We need the front support of a small hopping robot. It holds the nose up, slides on hard floors and carries the battery.

Measure from the middle of the circuit board's upper front edge. The body's underside is 6.7 mm below, its front edge 0.3 ahead. It has a slot 17.8 wide and 3.7 high, open below, to the front and to the left, that ends 5 behind the datum. Two 2.5 mm thread-forming screws come down through it, 2.2 behind the datum and 12.5 apart, and reach 8 below the datum. An M2 thread faces down at 15 behind.

The battery weighs 25 g and is 44.5 wide, with a round belly of 9.7 mm radius whose axis lies 38.2 ahead and 35.1 below. The floor is 46.9 below, and contact should come under the battery. A bad landing puts 10 N upward on one side of that contact. The battery must lift out upward. Ten a year.

One S-shaped strip does both jobs: a quarter circle of 28.4 mm radius down from the body, then a half circle of 11.8 mm that cradles the battery. It is 2 mm thick and 44.5 wide, like the pack. The cradle's underside is split by a 15.6 mm gap into two rounded toes.

It is printed in PC-ABS lying on its side, so the layers follow the S and bending doesn't pull them apart.

At the root, 10 N on a toe gives about 380 N mm. A tenon fills the body's slot and takes the two upper screws. A tail runs back to the M2 thread, where a lever of 15.3 mm brings the pull down to 25 N. Two keels, 2 mm deep at the root, stiffen the necks and fade out round the arch.

A window with crossed ribs of 2.8 mm saves about a gram.

CAD program (CadQuery, mm):

```python
"""Balance limb. S-shaped front limb with crossed ribs and two toes."""

import math
import cadquery as cq

SIDES = (-1, 1)
BOARD_SCREWS = [(2.2, side * 6.25) for side in SIDES]
M2_CLEAR = 2.2
BOARD_PILOT = 2.1  # for thread-forming screws
BODY_FRONT = -0.3
BODY_BOTTOM = -6.7
NOTCH_Y = -8.8
LIP_UNDER, LIP_BLEND = -3, 0.8
LEAD_IN = 0.3
LIMB_W, LIMB_T, ARCH_R, CRADLE_R, LIP_ANGLE = 44.5, 2, 28.4, 11.8, 6
LIMB_Z = BODY_BOTTOM - ARCH_R
CRADLE_X = LIMB_T - ARCH_R - CRADLE_R
SHOULDER_R, TOE_GAP, LIMB_EDGE_R = 9, 15.6, 0.5
TOE_START = 25  # degrees round the cradle
ROOT_REAR, ROOT_W, ROOT_WEB = 4.8, 21, 0.5  # the root reaches under the body
TAIL_X, TAIL_R = 15, 4  # the root's tail takes the moment of a landing into the body's floor, by a third screw
KEEL_H, KEEL_END = 2, 55  # two keels run from the tail under the necks, and fade out this far round the arch
KEEL_IN, KEEL_Y, KEEL_KNEES = 5, (15, 19), (-10, -6, 2)  # in plan they spread from the root to the arch's side rails
EYE_L, EYE_W, EYE_NECK, EYE_R = 5.7, 20, 7, 1.5
RIB_ANGLE, RIB_W, RIB_SLANT = 50, 2.8, 40  # the ribs cross this far round the arch
WINDOW_L, WINDOW_W, WINDOW_R = 29.6, 25.6, 1.2


def cos(angle):
    return math.cos(math.radians(angle))


def sin(angle):
    return math.sin(math.radians(angle))


def polar(x, r, angle):
    """A point on a circle about (x, LIMB_Z), seen from the side."""
    return x + r * cos(angle), LIMB_Z + r * sin(angle)


def block(xs, ys, zs):
    """A box between three pairs of faces."""
    return cq.Workplane("XY", origin=(sum(xs) / 2, sum(ys) / 2, sum(zs) / 2)).box(
        abs(xs[1] - xs[0]), abs(ys[1] - ys[0]), abs(zs[1] - zs[0])
    )


def both(size):
    return -size / 2, size / 2


def side_plane(y):
    """A sketch plane with x and z as its axes; extruding it runs toward -y."""
    return cq.Workplane("XZ", origin=(0, y, 0))


def limb_keels():
    """A crescent under the arch, cut in plan to two bands."""
    inner, bottom = ARCH_R - LIMB_T, BODY_BOTTOM - LIMB_T - KEEL_H
    band = [(ROOT_REAR, KEEL_IN), (0, KEEL_IN), (KEEL_KNEES[0], KEEL_Y[0]), (-ARCH_R, KEEL_Y[0]), (-ARCH_R, KEEL_Y[1]), (KEEL_KNEES[1], KEEL_Y[1]), (KEEL_KNEES[2], ROOT_W / 2), (ROOT_REAR, ROOT_W / 2)]
    crescent = (
        side_plane(LIMB_W / 2)
        .moveTo(0, bottom + KEEL_H)
        .lineTo(ROOT_REAR, bottom + KEEL_H)
        .lineTo(ROOT_REAR, bottom)
        .lineTo(0, bottom)
        .tangentArcPoint(polar(0, inner, 90 + KEEL_END), relative=False)
        .threePointArc(polar(0, inner, 90 + KEEL_END / 2), (0, bottom + KEEL_H))
        .close()
        .extrude(LIMB_W)
    )
    plan = cq.Workplane("XY", origin=(0, 0, LIMB_Z - ARCH_R)).polyline(band).close().extrude(2 * ARCH_R)
    return crescent.intersect(plan.union(plan.mirror("XZ")))


half, mid_cradle = LIMB_W / 2, CRADLE_R - LIMB_T / 2
lip_end = 180 - LIP_ANGLE
lip_x, lip_z = polar(CRADLE_X, mid_cradle, lip_end)
lip_top = (lip_x + LIMB_T / 2 * sin(LIP_ANGLE), lip_z + LIMB_T / 2 * cos(LIP_ANGLE))
cradle_mid = -(180 + LIP_ANGLE) / 2
limb = (
    side_plane(half)
    .moveTo(0, BODY_BOTTOM)
    .threePointArc(polar(0, ARCH_R, 135), (-ARCH_R, LIMB_Z))
    .threePointArc(polar(CRADLE_X, CRADLE_R - LIMB_T, cradle_mid), polar(CRADLE_X, CRADLE_R - LIMB_T, lip_end))
    .threePointArc(lip_top, polar(CRADLE_X, CRADLE_R, lip_end))
    .threePointArc(polar(CRADLE_X, CRADLE_R, cradle_mid), (CRADLE_X + CRADLE_R, LIMB_Z))
    .threePointArc(polar(0, ARCH_R - LIMB_T, 135), (0, BODY_BOTTOM - LIMB_T))
    .close()
    .extrude(LIMB_W)
)

# the gap between the toes
toe_z = LIMB_Z - mid_cradle * sin(TOE_START)
limb = limb.cut(
    block((CRADLE_X, CRADLE_X + CRADLE_R + 1), both(TOE_GAP), (toe_z - 2 * CRADLE_R, toe_z)).edges("|X").fillet(3)
)
limb = limb.cut(block((CRADLE_X - CRADLE_R, CRADLE_X), both(TOE_GAP), (LIMB_Z - CRADLE_R, LIMB_Z + CRADLE_R)))

# round shoulders
for side in SIDES:
    limb = limb.cut(
        cq.Workplane("XY", origin=(0, 0, BODY_BOTTOM))
        .moveTo(0, side * half)
        .lineTo(-SHOULDER_R, side * half)
        .threePointArc(
            (SHOULDER_R * (cos(45) - 1), side * (half + SHOULDER_R * (sin(45) - 1))),
            (0, side * (half - SHOULDER_R)),
        )
        .close()
        .extrude(-3 * LIMB_T)
    )
limb = limb.faces("|Y").edges("%CIRCLE").fillet(LIMB_EDGE_R)

limb = limb.union(block((0, ROOT_REAR), both(ROOT_W), (BODY_BOTTOM - LIMB_T, BODY_BOTTOM)))  # root
limb = limb.union(limb_keels())

tail = (
    cq.Workplane("XY", origin=(0, 0, BODY_BOTTOM))
    .moveTo(ROOT_REAR, -ROOT_W / 2)
    .lineTo(TAIL_X, -TAIL_R)
    .threePointArc((TAIL_X + TAIL_R, 0), (TAIL_X, TAIL_R))
    .lineTo(ROOT_REAR, ROOT_W / 2)
    .close()
    .moveTo(TAIL_X, 0)
    .circle(M2_CLEAR / 2)
    .extrude(-LIMB_T - KEEL_H)
)
limb = limb.union(tail)

edge = [(BODY_FRONT, EYE_NECK / 2), (BODY_FRONT - 1, EYE_NECK / 2), (BODY_FRONT - EYE_L, EYE_W / 2)]
eye = (
    cq.Workplane("XY", origin=(0, 0, BODY_BOTTOM))
    .polyline(edge + [(x, -y) for x, y in reversed(edge)])
    .close()
    .extrude(-2 * LIMB_T)
    .edges("|Z")
    .edges("<X")
    .fillet(EYE_R)
)
limb = limb.cut(eye)
limb = limb.cut(block((BODY_FRONT, ROOT_REAR), both(EYE_NECK), (BODY_BOTTOM - 2 * LIMB_T, BODY_BOTTOM)))  # between the two necks

limb = limb.union(block((BODY_FRONT, ROOT_REAR), both(2 * NOTCH_Y), (BODY_BOTTOM - ROOT_WEB, LIP_UNDER)))  # tenon
limb = limb.edges(">Z").edges(">X").chamfer(LIP_BLEND)
limb = limb.edges(">Z").edges("|X").chamfer(LEAD_IN)

outward = cq.Vector(-sin(RIB_ANGLE), 0, cos(RIB_ANGLE))
windows = cq.Sketch().rect(WINDOW_W, WINDOW_L)
for lean in (-RIB_SLANT, RIB_SLANT):
    windows = windows.rect(RIB_W, 2 * WINDOW_L, angle=lean, mode="s")
windows = windows.vertices().fillet(WINDOW_R).reset()
limb = limb.cut(
    cq.Workplane(cq.Plane(cq.Vector(0, 0, LIMB_Z) + outward * (ARCH_R + 1), cq.Vector(0, 1, 0), outward))
    .placeSketch(windows)
    .extrude(-9)
)

limb = limb.cut(
    cq.Workplane("XY", origin=(0, 0, BODY_BOTTOM - LIMB_T))
    .pushPoints(BOARD_SCREWS)
    .circle(BOARD_PILOT / 2)
    .extrude(LIP_UNDER - BODY_BOTTOM + LIMB_T)
)

result = limb
```
